A vacuum gripper's chamber is a hollow section, 130 mm wide and 50 mm high, open at the end. This part closes it and carries the valve block and the vacuum switch. Datum: middle of the section's back edge; x across, y toward the goods.

- Chamber: eight M4 threads, at x = ±14 and ±38 with y = 5, and x = ±20 and ±59 with y = 45. A flat seal lies between, open from y = 13.5 to 38.5 and 116 mm wide.
- Valve block: base 52 x 24 mm, facing away from the goods; two M3 screws at x = 18 and 58; blow-off outlet at x = 27, from a 2.5 mm orifice, with a face seal.
- Vacuum switch: M5 thread, at x = -25, beside the valve.
- Switch and blow-off outlet both need an airway into the chamber.
- The foam that meets the goods ends at y = 62; nothing may reach past it.
- 3,000 a year.

If the airways run inside the cover, no hoses or fittings are needed between valve, switch and chamber. That calls for a thick block: 25 mm, just more than the valve's 24 mm base. It is milled from flat 6061-T6 bar and powder coated.

Each airway is two crossing holes. A 4.2 mm hole goes down from the valve's side, and an 8.4 mm hole meets it from the chamber's side at y = 24, well inside the seal's opening. It stops about 7 mm short of the outer face. 4.2 mm is also the tap drill for the switch's M5, and has 2.8 times the area of the valve's orifice.

The outline is 134 x 56 mm, so it covers the section by 2 mm at the sides and 3 mm at back and front, and ends at y = 53, clear of the goods.

One place is tight: about 0.3 mm of metal stays between the M3 thread at x = 18 and the screw hole at x = 14. Neither carries air, so a break-through there wouldn't leak.

CAD program (CadQuery, mm):

```python
"""Valve cover. Carries the valves and the vacuum switch. Two crossing holes lead from the switch to the chamber, and two from the blow-off valve.
x and y are the brief's; z = 0 is the outer face, and z = 25 lies on the chamber's seal."""

import math
import cadquery as cq

PITCH = {2.5: 0.45, 3: 0.5, 4: 0.7, 5: 0.8, 6: 1, 8: 1.25, 16: 2}
CLEARANCE = {2.5: 2.9, 3: 3.4, 4: 4.5, 5: 5.5, 6: 6.6, 8: 8.5, 16: 18}
TAP_DEPTH = {3: 7.5, 4: 9.5, 5: 11, 6: 13.5}
DRILL_POINT = 140
GRIP_W = 130
GRIP_H = 50
COVER_SCREWS = [(x, 5) for x in (-38, -14, 14, 38)] + [(x, GRIP_H - 5) for x in (-59, -20, 20, 59)]
COVER_M = 4
VALVE_COVER = 25
VALVE_X = 38
VALVE_PITCH = 40
VALVE_M = 3
SWITCH_X, SWITCH_M, SENSE_Z, SENSE_D, BLOW_X = -25, 5, 24, 4.2, 27


def tan(degrees):
    return math.tan(math.radians(degrees))


def turned(*corners):
    """A round piece about z, from half its section as (radius, z)."""
    return cq.Workplane("XZ").polyline(corners).close().revolve(360, (0, 0, 0), (0, 1, 0))


def drill_depth(m, depth):
    return depth + 2 * PITCH[m]


def drilled(d, depth):
    """A blind hole down from z = 0, with the drill's point."""
    return turned((0, 0), (d / 2, 0), (d / 2, -depth), (0, -depth - d / 2 / tan(DRILL_POINT / 2)))


def tapped(m):
    """A blind thread down from z = 0, with its tap drill."""
    depth, core = TAP_DEPTH[m], (m - PITCH[m]) / 2
    floor = drill_depth(m, depth)
    return turned((0, 0), (m / 2, 0), (m / 2, -depth), (core, -depth), (core, -floor), (0, -floor - core / tan(DRILL_POINT / 2)))


def from_edge(hole, x):
    """The hole turned to run along +y from the cover's lower edge."""
    return hole.rotate((0, 0, 0), (1, 0, 0), 90).translate((x, -3, VALVE_COVER / 2))


VALVE_SCREWS = (VALVE_X - VALVE_PITCH / 2, VALVE_X + VALVE_PITCH / 2)

cover = (
    cq.Workplane("XY")
    .center(0, GRIP_H / 2)
    .rect(GRIP_W + 4, GRIP_H + 6)
    .extrude(VALVE_COVER)
    .edges("|Z")
    .fillet(5)
    .faces(">Z")
    .workplane(origin=(0, 0, 0))
    .pushPoints(COVER_SCREWS)
    .hole(CLEARANCE[COVER_M])
)

for x in VALVE_SCREWS:
    cover = cover.cut(from_edge(tapped(VALVE_M), x))
cover = cover.cut(from_edge(tapped(SWITCH_M), SWITCH_X))

for x in (SWITCH_X, BLOW_X):
    cover = cover.cut(from_edge(drilled(SENSE_D, SENSE_Z + 3), x))
    cover = cover.cut(drilled(2 * SENSE_D, VALVE_COVER / 2 + 4).translate((x, SENSE_Z, VALVE_COVER)))

result = cover
```
